Each motor of a washdown robot sits under a thin round cover. The cover needs a stiff mouth that seals against jets and comes off for service. Measure from the housing's shoulder, toward the closed end.

1. Housing: a 236 mm shoulder at 0, then a spigot of 225.85 mm to 10 mm.
2. Motor flange behind it: a male thread, 220 x 2, from 10 to 32 mm.
3. Cover: 236 mm outside, 1.52 mm sheet, its edge at 22 mm. It joins the mouth for good and must run flush with it.
4. Seal: a 225 x 3 O-ring on the spigot, rated IP69K.
5. The closed position must not depend on how hard the fitter pulls.
6. No holes or slots on the outside that hold water.

Three on each robot make 600 a year. Chlorinated foam is used daily.

A 1.52 mm sheet can hold neither a thread nor an O-ring groove, so the mouth is a separate ring, turned from 316 tube and welded to the cover.

Its end face runs onto the housing's shoulder and stops metal to metal, which fixes the position. The O-ring seals on the diameter, so its squeeze doesn't depend on torque. The groove's root is 230.6 mm, which leaves 2.38 mm for the 3 mm cord, or 21 %. The thread takes hold 11 mm before the 226 mm bore reaches the spigot, and leads the bore onto it.

The thread runs from 11 to 32 mm. At 22 mm the outside steps down to 232.8 mm, and this 10 mm collar centres the sheet for the weld.

Two open flats, 230 mm across, take a spanner and drain freely. They lie from 12 to 20 mm, clear of the groove. Over it they would cut through, since its root is wider than they are.

The model, in build123d:

```python
"""Pod cover ring."""

from math import cos, radians, sin
from types import SimpleNamespace
from typing import NamedTuple
from build123d import *

UP, DOWN = (0, 0, 1), (0, 0, -1)
ON_BASE = (Align.CENTER, Align.CENTER, Align.MIN)
COARSE = {3: 0.5, 4: 0.7, 5: 0.8, 6: 1, 8: 1.25, 10: 1.5, 12: 1.75}
CLEAR = {3: 3.4, 4: 4.5, 5: 5.5, 6: 6.6, 8: 9, 10: 11, 12: 13.5, 16: 17.5}
SLIP, WIDE_SLIP = 0.04, 0.12  # play of a pilot in its bore; of the seal carrier's and the large motor's spigots


class Holes(NamedTuple):
    """Equal holes from one face; out points out of the metal. A pitch makes them threads."""

    at: list
    out: tuple
    d: float
    depth: float
    pitch: float = 0
    reamed: bool = False
    through: bool = False
    sink: tuple = ()  # counterbore: diameter, depth
    cone: float = 0  # countersink of 90 degrees: diameter

    @property
    def core(self):
        return round(self.d - self.pitch + 0.01, 1)

    @property
    def drilled(self):
        return self.depth + (0 if self.through else 2 * self.pitch + 0.6 * self.reamed)

    def places(self, above=0):
        return [Plane(Vector(p) + Vector(self.out) * above, z_dir=self.out).location for p in self.at]

    def threads(self):
        return [thread(False, self.d, self.pitch, p, Vector(p) - Vector(self.out) * self.depth) for p in self.at]


def thread(male, d, pitch, start, end):
    ends = [[0, 0, p] if isinstance(p, (int, float)) else list(p) for p in (start, end)]
    return {"male": male, "d": d, "pitch": pitch, "from": ends[0], "to": ends[1]}


def polar(radius, angle, z=0):
    return (radius * cos(radians(angle)), radius * sin(radians(angle)), z)


def ring(radius, count, first, z):
    return [polar(radius, first + 360 * i / count, z) for i in range(count)]


def level(points, z):
    return [(p[0], p[1], z) for p in points]


def tapped(at, out, d, depth, pitch=None, through=False):
    return Holes(at, out, d, depth, pitch or COARSE[d], through=through)


def clear(at, out, d, depth, sink=()):
    return Holes(at, out, CLEAR[d], depth, through=True, sink=sink)


POD_D = 236
POD_SEAM = 218
POD_SPIGOT_D, MOTOR_SEAT = 226, POD_SEAM + 10  # the cover's O-ring slides on this spigot
ARM_MOTOR = SimpleNamespace(
    seat=MOTOR_SEAT, flange_t=22, thread=220, pitch=2, nose_d=90, nose_l=9, nose_groove=(86.8, MOTOR_SEAT - 6.5, 2.65), bolt_r=97, bolt=8, bolt_l=35,
    barrel_d=130, barrel_l=112, stator_d=115, rim=2, stack_at=20, stack=67, turns=11, gap_d=68, rotor_bore=40, pilot=4, slip=WIDE_SLIP,
    front=(25, 52, 15), rear=(20, 47, 14), wave=(39.2, 0.6, 2.2), wave_free=3.7, shield_d=160, shield_t=16, tie_r=72.5, tie=6, tie_l=140, tie_first=45,
    drive_d=24, drive_l=48, seal=(40, 7), key=(8, 7, 4, 25), pinion=8, pinion_l=50,
    brake_l=50, lead_r=86, lead_d=2.7, window=(32, 26), socket_d=26, socket_thread=(16, 1.5, 6), socket_flat=1.5)
WRIST_MOTOR = SimpleNamespace(
    seat=40, flange_t=12, thread=84, pitch=1.5, nose_d=36, nose_l=5, nose_groove=(33.6, 36.3, 2), bolt_r=38, bolt=3, bolt_l=16,
    barrel_d=66, barrel_l=56, stator_d=60, rim=1.5, stack_at=12, stack=30, turns=6, gap_d=34, rotor_bore=16, pilot=3, slip=2 * SLIP,
    front=(10, 26, 8), rear=(10, 26, 8), wave=(21.4, 0.3, 1.3), wave_free=2.3, shield_d=80, shield_t=9, tie_r=36, tie=3, tie_l=70, tie_first=22.5,
    drive_d=9, drive_l=28, seal=(19, 5), key=(3, 3, 1.8, 14), pinion=3, pinion_l=16,
    brake_l=0, lead_r=36.2, lead_d=1.4, window=(6.4, 15), socket_d=15, socket_thread=(9, 0, 2.4), socket_flat=0.5)
for m in (ARM_MOTOR, WRIST_MOTOR):
    m.face = m.seat + m.flange_t  # the barrel stands here
    m.end = m.face + m.barrel_l  # the end shield
    m.back = m.end + m.shield_t
    m.tail = m.back + m.brake_l  # the shaft's end, and the face under the encoder's standoffs
    m.stack_z = m.face + m.stack_at
    m.front_z, m.rear_z = m.face + m.pilot - m.front[2], m.end - m.pilot  # the bearings
    m.tip = m.front_z - 3 - m.drive_l
    m.key_z = m.tip + 3 + m.key[3] / 2
    m.pinion_hole = tapped([(0, 0, m.tip)], DOWN, m.pinion, 2 * m.pinion + 2)
    m.pinion_seat = m.tip + 2 * m.pinion - m.pinion_l
    m.socket_z = (m.stack_z + m.stack + m.rear_z) / 2
    m.bolts = tapped(ring(m.bolt_r, 4, 45, m.seat), UP, m.bolt, 2 * m.bolt + 2)
    m.ties = tapped(ring(m.tie_r, 4, m.tie_first, m.face), UP, m.tie, 2 * m.tie + 2)
    m.flange_holes = [clear(level(m.bolts.at, m.face), UP, m.bolt, m.flange_t), m.ties]
    m.shield_holes = [clear(level(m.ties.at, m.back), UP, m.tie, m.shield_t)]
    m.socket = Holes([(0, m.barrel_d / 2 - m.socket_flat, m.socket_z)], (0, 1, 0), m.socket_thread[0],
                     (m.barrel_d - m.stator_d) / 2, m.socket_thread[1], through=True)
BRAKE_SCREWS = tapped(ring(45, 3, 30, ARM_MOTOR.back), UP, 5, 12)
BRAKE_LEAD = Holes([(0, 54, ARM_MOTOR.back)], UP, 4.5, ARM_MOTOR.shield_t + ARM_MOTOR.pilot, through=True)
BOARD_HOLES = ring(25, 3, 30, 0)
GEAR_MODULE = 0.5
PINION_TEETH = 49
WHEEL_TEETH = 51
WHEEL_ANGLE = 330
GEAR_SPREAD = 0.1  # on the centre distance: room for its scatter and for the warm wheel's growth
WHEEL_AT = polar(GEAR_MODULE * (PINION_TEETH + WHEEL_TEETH) / 2 + GEAR_SPREAD, WHEEL_ANGLE)
PINION_THREAD = 4
PINION_STUD = 6
WHEEL_PIN = (4, 4, 3, 7, 7, 3)
for m in (ARM_MOTOR, WRIST_MOTOR):
    m.standoffs = tapped(level(BOARD_HOLES, m.tail), UP, 3, 7)
    m.tail_hole = tapped([(0, 0, m.tail)], UP, PINION_THREAD, PINION_STUD + 1.5)
    m.wheel_hole = tapped(level([WHEEL_AT], m.tail), UP, WHEEL_PIN[2], WHEEL_PIN[3] + 1)
ARM_MOTOR.shield_holes += [BRAKE_SCREWS, BRAKE_LEAD]
WRIST_EARTH_HOLE = tapped([(-9, 27, WRIST_MOTOR.back)], UP, 3, 6.5)
WRIST_MOTOR.shield_holes += [tapped(WRIST_MOTOR.standoffs.at + WRIST_MOTOR.wheel_hole.at, UP, 3, WRIST_MOTOR.shield_t + WRIST_MOTOR.pilot, through=True),
                             WRIST_EARTH_HOLE]
SHELL_T = 1.52
POD_RING = SimpleNamespace(motor=ARM_MOTOR, d=POD_D, shell=SHELL_T, seam=POD_SEAM, bore=POD_SPIGOT_D, lead_in=1,
                           groove=(230.6, 2, 4.15), flats=(230, 12, 20), lip=22, length=32)


def profile(*corners):
    """Half section of a round piece from (diameter, z); a third number rounds that corner, or chamfers it if negative."""
    with BuildSketch() as half:
        Polygon(*[(c[0] / 2, c[1]) for c in corners], align=None)
        for d, z, size in (c for c in corners if len(c) == 3):
            corner = half.vertices().sort_by_distance((d / 2, z, 0))[0]
            fillet(corner, size) if size > 0 else chamfer(corner, -size)
    return Plane.XZ * half.sketch


def groove(d, root, start, width):
    """Corners of a groove in a diameter, with z rising."""
    return (d, start), (root, start), (root, start + width), (d, start + width)


def flats(across, low, high):
    with Locations(*[(0, s * (across / 2 + 10), low) for s in (1, -1)]):
        Box(3 * across, 20, high - low, align=ON_BASE, mode=Mode.SUBTRACT)


def cover_ring(r):
    """Its end face is the metal stop; the O-ring's drag keeps it from working loose."""
    seat, thread, mouth = r.d - 2 * r.shell - 0.2, r.motor.thread, r.motor.seat - r.seam + 1
    with BuildPart() as part:
        revolve(profile((r.bore, 0, -0.5), (r.d, 0, -0.4), (r.d, r.lip), (seat, r.lip), (seat, r.length, -0.6), (thread, r.length, -0.5),
                        (thread, mouth), (r.bore, mouth), *groove(r.bore, *r.groove)[::-1]), Axis.Z)
        flats(*r.flats)
    return part.part


result = cover_ring(POD_RING)
```
